One part is to form the floor, sides and rear air grille of a 1U server weighing up to 18 kg; 2,000 a year. With x from the centreline, y from the front and z from the underside, slide rails hook 5.5 mm necks at y = 100, 320, 540 and 760, z = 17 (22 N each on average), and lid studs drop in at y = 36.5, 390.5 and 642.5, then slide 7 mm forward. M3 screws hold front panels at x = -212, 1 and 212 (z = 10, 8.5, 22.5), ears at y = 14 and 36 (z = 13.9) and a brace at y = 12 (z = 36). Six more pass up through the floor into the panels' feet, at x = -173.5, -131, -72 and -11.5 (y = 7) and at x = 64.5 and 158 (y = 8). Boards and drives need 59 clinched posts, 4.2 mm holes, placed by the layout drawing. Eight fans at 43.1 mm pitch from x = -106.3 end at y = 863, hung by rubber studs 32 mm apart at z = 37.7, beside a supply cage ending at x = -129. Partitions are riveted in; nothing may project below. Limits: 440 x 870 mm, lid at z = 42.5.

Everything locates on this part, so floor, walls and grille are one blank of 1 mm galvanised steel. It is turret-punched, because the same run makes the countersinks, tapped collars and embossings, and then bent.

The walls are 41.5 mm high, just under the lid, and act as beams between the rail studs. L-shaped slots take the lid. Rivet and screw holes in the floor are countersunk, so the underside stays flush.

The rear grille is bent up from the floor only beside the supply's bay, which stays open. Its 4.4 mm square holes at 5.5 mm pitch, left out round the fan studs, leave 59% of the field open. Slots open upward let each fan drop in on its rubber studs. A tab at each end is riveted, one to the side wall and one to the supply cage, so the grille does not hang on its bend alone.

Three small tabs at the front carry tapped collars for the panels. Raised dimples and a 110 mm rib stiffen open areas of the floor.

The part in FreeCAD (millimetres):

```python
"""Tray."""

import FreeCAD as App
import Part
from FreeCAD import Vector

T = 1  # sheet, and its inside bend radius
WIDTH = 438
DEPTH = 865
WALL_H = 41.5
HALF = WIDTH / 2
INNER = HALF - T
VENT, VENT_PITCH = 4.4, 5.5
RIVET_D = 3.2
STANDOFF_D = 4.2
SINK_D, COLLAR_H = 4.6, 1  # countersinks, tapped collars
PANEL_SCREWS = [(-212, 0, 10), (1, T, 8.5), (212, T, 22.5)]
BRACE_SCREW = (12, 36)
PORT_FEET = [(x, 7) for x in (-173.5, -131, -72, -11.5)]
VENT_FEET = [(x, 8) for x in (64.5, 158)]
WALL_SLOTS = [(107 + 47 * k, 37.5) for k in (0, 1, 2, 3, 4, 5, 8, 9, 10)]
LID_SLOTS = [34, 388, 640]
RAIL_STUDS = [(y, 17) for y in (100, 320, 540, 760)]  # take the keyholes of a slide rail's inner member
DIMPLES = [(x, y) for x in (-102, -52, -17) for y in (626, 766)] + [(-92, 715), (-31, 715), (-62, 657), (-62, 539)]
DIMPLE_D, FLOOR_RIB = 5, (-66, 593, 110, 3)
EAR_H = 27.8
EAR_SCREWS = [14, 36]
CROSS_Y = 404
DIVIDER_X = -2.5
COVERS = {"Front": (213, 6.5), "Rear": (415, 12)}  # cable covers: front end, width
COVER_RIVETS = [22, 122]
COVER_Z = 31
FAN_Y = 807
FAN_Z = 21.7
FAN_HOLES = 32
FAN_PITCH = 43.1
FAN_X = [-106.3 + FAN_PITCH * k for k in range(8)]
SNUG = 0.04  # between a tab and the wall that it is riveted to
END_RIVETS = [(y, z) for y in (FAN_Y - 9, DEPTH - 7) for z in (12, 30)]  # in the end tabs of fan wall and fan guard
GUIDE_X = -130
CROSS_RIVETS = [(x, CROSS_Y + 6) for x in (-205, -110, 0, 110, 205)]
DIVIDER_RIVETS = [(DIVIDER_X + 8, y) for y in (50, 200, 380)]
GUIDE_RIVETS = [(GUIDE_X + 8, y) for y in (690, 740, 780)]
ROOF_RIVETS = [(y, 34) for y in (690, 745, 800, 855)]  # flush on both sides, in the supply guide's outer leg
FAN_WALL_RIVETS = [(x, FAN_Y - 8) for x in (-115, -42, 44, 130, 205)]
TAB_RIVETS = [(-1, CROSS_Y - 7, 12), (-1, CROSS_Y - 7, 29), (1, CROSS_Y - 7, 10)]  # side, y, z in the cross member's end tabs
TAG_X = -152
TAG_POST = 45
BAYS = [(x, y, way) for columns, rows in (((53.5, 159), (186, 217.5)), ((46.5, 152), (573, 604.5)))
        for y, way in zip(rows, (1, -1)) for x in columns]  # origin at the plug end
CARRIER_LOCKS = [(-31, 6), (0, -153)]
CARRIER_PINS = [(-20, 6), (30, -153)]
RUNNER_RIVETS = [(-30, -150), (30, -150), (0, 0), (-30, 150), (30, 150)]
RUNNERS = [(BAYS[k][0], (BAYS[k][1] + BAYS[k + 2][1]) / 2, 1) for k in (0, 1, 4, 5)]  # one under each two drives that face each other
MAIN_HOLES = [(-202, 26), (TAG_X, TAG_POST), (-41, 26), (-191, 97), (-66, 150), (-206, 212), (-20, 216), (-200, 379), (-156, 380), (-112, 386), (-24, 388)]
POWER_HOLES, POWER_SCREW = [(-208, 486), (-208, 650), (-136, 650), (-196, 570), (-181, 533)], (-134, 486)
FAN_BOARD_HOLES = [(x, 780) for x in (-32, 53, 142, 206)]
CPU = (-110.5, 309)
MAIN_HOLES += [(CPU[0] + i * 36, CPU[1] + j * 53) for j in (-1, 1) for i in (-1, 1)]  # carry the heat sink's weight under shock
RISER_X = [-100, -16]
RISER_SCREW = (-9.5, 177)


def bent(*points):
    """The section of a bent sheet, by the corners of its middle line."""
    radius = 1.5 * T
    normal = (points[1] - points[0]).cross(points[2] - points[1]).normalize()
    here = points[0] + normal.cross(points[0] - points[1]).normalize() * (T / 2)
    edges = []
    for path in (points, points[::-1]):
        ways = [(b - a).normalize() for a, b in zip(path, path[1:])]
        lefts = [normal.cross(way) * (T / 2) for way in ways]
        first, last = path[0] + lefts[0], path[-1] + lefts[-1]
        edges.append(Part.LineSegment(here, first))
        here = first
        for k, corner in enumerate(path[1:-1]):
            centre = corner + (ways[k + 1] - ways[k]) * radius
            start = corner - ways[k] * radius + lefts[k]
            end = corner + ways[k + 1] * radius + lefts[k + 1]
            middle = centre + (corner - centre).normalize() * (start - centre).Length
            edges += [Part.LineSegment(here, start), Part.Arc(start, middle, end)]
            here = end
        edges.append(Part.LineSegment(here, last))
        here = last
    return Part.Face(Part.Wire([edge.toShape() for edge in edges]))


def countersinks(body, way, points):
    tools = []
    for point in points:
        tools.append(Part.makeCylinder(RIVET_D / 2, T, point, way))
        tools.append(Part.makeCone(SINK_D / 2, SINK_D / 2 - T, T, point, way))
    return body.cut(tools)


def spot(place, point):
    """The x and y of a point of a placed piece."""
    x, y, way = place
    return x + way * point[0], y + way * point[1]


BOARD_POSTS = MAIN_HOLES + POWER_HOLES + FAN_BOARD_HOLES
RISER_POSTS = [(x + RISER_SCREW[0], RISER_SCREW[1]) for x in RISER_X]
BAY_POSTS = [spot(bay, lock) for bay in BAYS for lock in CARRIER_LOCKS]
BAY_PINS = [spot(bay, pin) for bay in BAYS for pin in CARRIER_PINS]
FLOOR_RIVETS = (DIVIDER_RIVETS + CROSS_RIVETS + GUIDE_RIVETS + FAN_WALL_RIVETS
                + [spot(runner, point) for runner in RUNNERS for point in RUNNER_RIVETS])
LEFT_RIVETS = [(y, z) for s, y, z in TAB_RIVETS if s < 0] + ROOF_RIVETS
RIGHT_RIVETS = ([(y, z) for s, y, z in TAB_RIVETS if s > 0]
                + [(y + dy, COVER_Z) for y, _ in COVERS.values() for dy in COVER_RIVETS] + END_RIVETS)
FOOT_SCREWS = PORT_FEET + VENT_FEET
WALL_SCREWS = [(y, EAR_H / 2) for y in EAR_SCREWS] + [BRACE_SCREW]
FAN_CORNERS = [(i * FAN_HOLES / 2, j * FAN_HOLES / 2) for j in (1, -1) for i in (-1, 1)]  # a fan hangs by the upper two, in front and behind
FAN_SEATS = [(x + dx, FAN_Z + dz) for x in FAN_X for dx, dz in FAN_CORNERS[:2]]
VENTS = [(GUIDE_X + 9.5 + VENT_PITCH * k, 8 + VENT_PITCH * row) for k in range(61) for row in range(6)]

X, Y, Z = Vector(1, 0, 0), Vector(0, 1, 0), Vector(0, 0, 1)
side = HALF - T / 2
(left_x, _, left_z), (middle_x, _, middle_z), (right_x, _, right_z) = PANEL_SCREWS

tray = bent(
    Vector(-side, T, WALL_H), Vector(-side, T, T / 2), Vector(side, T, T / 2), Vector(side, T, WALL_H),
).extrude(Y * (DEPTH - 3 * T))

# fan guard, riveted at both ends
guard_x = GUIDE_X + 4
guard_y = DEPTH - T / 2
guard = bent(
    Vector(guard_x, DEPTH - 3, T / 2), Vector(guard_x, guard_y, T / 2), Vector(guard_x, guard_y, WALL_H),
).extrude(X * (INNER - 3 - guard_x))
tray = tray.fuse(guard)

# A tab at each end lies on the supply guide or the side wall
tab_left, tab_right = GUIDE_X + 1.5 * T, INNER - T / 2 - SNUG
end_tabs = bent(
    Vector(tab_left, guard_y - 11.5, 6), Vector(tab_left, guard_y, 6),
    Vector(tab_right, guard_y, 6), Vector(tab_right, guard_y - 11.5, 6),
).extrude(Z * 30)
tray = tray.fuse(end_tabs)
tray = tray.cut([
    Part.makeCylinder(RIVET_D / 2, T, Vector(x - T / 2, y, z), X)
    for x in (tab_left, tab_right) for y, z in END_RIVETS[2:]
])

# Three tabs take the panels' screws
tray = tray.cut(Part.makeBox(15, 5, T, Vector(middle_x - 7.5, 0, 0)))
tray = tray.fuse(
    bent(
        Vector(middle_x - 6, 6, T / 2), Vector(middle_x - 6, 2.5, T / 2), Vector(middle_x - 6, 2.5, middle_z + 5),
    ).extrude(X * 12)
)
for s, x, y, z in ((-1, left_x, 1.5, left_z), (1, right_x, 2.5, right_z)):
    tray = tray.cut(Part.makeBox(T, y + 2.5, 12, Vector(s * side - T / 2, 0, z - 6)))
    tray = tray.fuse(
        bent(
            Vector(s * side, y + 4, z - 4.5), Vector(s * side, y, z - 4.5), Vector(x - s * 4.5, y, z - 4.5),
        ).extrude(Z * 9)
    )
# the low tab stands clear of the brake's punch
tray = tray.cut(Part.makeBox(4, 4, left_z - 6, Vector(-HALF, 0, 0)))
tray = tray.removeSplitter()

# Side walls
slots = []
for y, z in WALL_SLOTS:
    slot = Part.makeBox(WIDTH, 10, 2, Vector(-HALF, y - 5, z - 1))
    slots.append(slot.makeFillet(0.9, [edge for edge in slot.Edges if edge.BoundBox.XLength > HALF]))
for y in LID_SLOTS:  # L-slots for the lid's studs
    corners = [(y - 7, 34), (y + 5, 34), (y + 5, WALL_H), (y, WALL_H), (y, 38), (y - 7, 38), (y - 7, 34)]
    outline = Part.makePolygon([Vector(-HALF, u, v) for u, v in corners])
    slots.append(Part.Face(outline).extrude(X * WIDTH))
tray = tray.cut(slots)
tray = tray.cut([Part.makeCylinder(STANDOFF_D / 2, WIDTH, Vector(-HALF, y, z), X) for y, z in RAIL_STUDS])

# Extruded holes, tapped M3
collars = [Part.makeCylinder((3 + T) / 2, COLLAR_H, Vector(x, y + 2 * T, z), Y) for x, y, z in PANEL_SCREWS]
taps = [Part.makeCylinder(1.5, 2 * (T + COLLAR_H), Vector(x, y, z), Y) for x, y, z in PANEL_SCREWS]
for y, z in WALL_SCREWS:
    for s in (-1, 1):
        collars.append(Part.makeCylinder((3 + T) / 2, COLLAR_H, Vector(s * INNER, y, z), X * -s))
    taps.append(Part.makeCylinder(1.5, WIDTH, Vector(-HALF, y, z), X))
tray = tray.fuse(collars).cut(taps)

# Floor
tray = tray.cut([
    Part.makeCylinder(STANDOFF_D / 2, T, Vector(x, y, 0))
    for x, y in BOARD_POSTS + [POWER_SCREW] + RISER_POSTS + BAY_POSTS + BAY_PINS
])
tray = countersinks(tray, Z, [Vector(x, y, 0) for x, y in FLOOR_RIVETS + FOOT_SCREWS])
tray = countersinks(tray, X, [Vector(-HALF, y, z) for y, z in LEFT_RIVETS])
tray = countersinks(tray, X * -1, [Vector(HALF, y, z) for y, z in RIGHT_RIVETS])

# Raised fields with 45 degree walls
rib_x, rib_y, rib_w, rib_l = FLOOR_RIB
fields = [Part.makeCone(DIMPLE_D / 2 + 1, DIMPLE_D / 2, 1, Vector(x, y, 0)) for x, y in DIMPLES]
# the rib's block is straight below z = 0 and slopes above it
rib = Part.makeBox(rib_w + 2, rib_l + 2, 1 + T, Vector(rib_x - rib_w / 2 - 1, rib_y - rib_l / 2 - 1, -T))
rib = rib.makeFillet(2, [edge for edge in rib.Edges if edge.BoundBox.ZLength > 1])
rib = rib.makeChamfer(1, [edge for edge in rib.Edges if edge.BoundBox.ZMin > 0.5])
fields.append(rib)
tray = tray.fuse([field.translated(Z * T) for field in fields]).cut(fields)

# Slots, open upward, for the fans' rubber mounts
mounts = []
for x, z in FAN_SEATS:
    left = Vector(x - RIVET_D / 2, DEPTH - T, z)
    right = Vector(x + RIVET_D / 2, DEPTH - T, z)
    bottom = Part.Arc(left, Vector(x, DEPTH - T, z - RIVET_D / 2), right).toShape()
    sides = Part.makePolygon([right, right + Z * 10, left + Z * 10, left])
    mounts.append(Part.Face(Part.Wire([bottom] + sides.Edges)).extrude(Y * T))
tray = tray.cut(mounts)
tray = tray.cut([
    Part.makeBox(VENT, T, VENT, Vector(x - VENT / 2, DEPTH - T, z - VENT / 2))
    for x, z in VENTS if all(abs(x - u) > 5 or abs(z - v) > 5 for u, v in FAN_SEATS)
])

result = tray
Part.show(result)
```
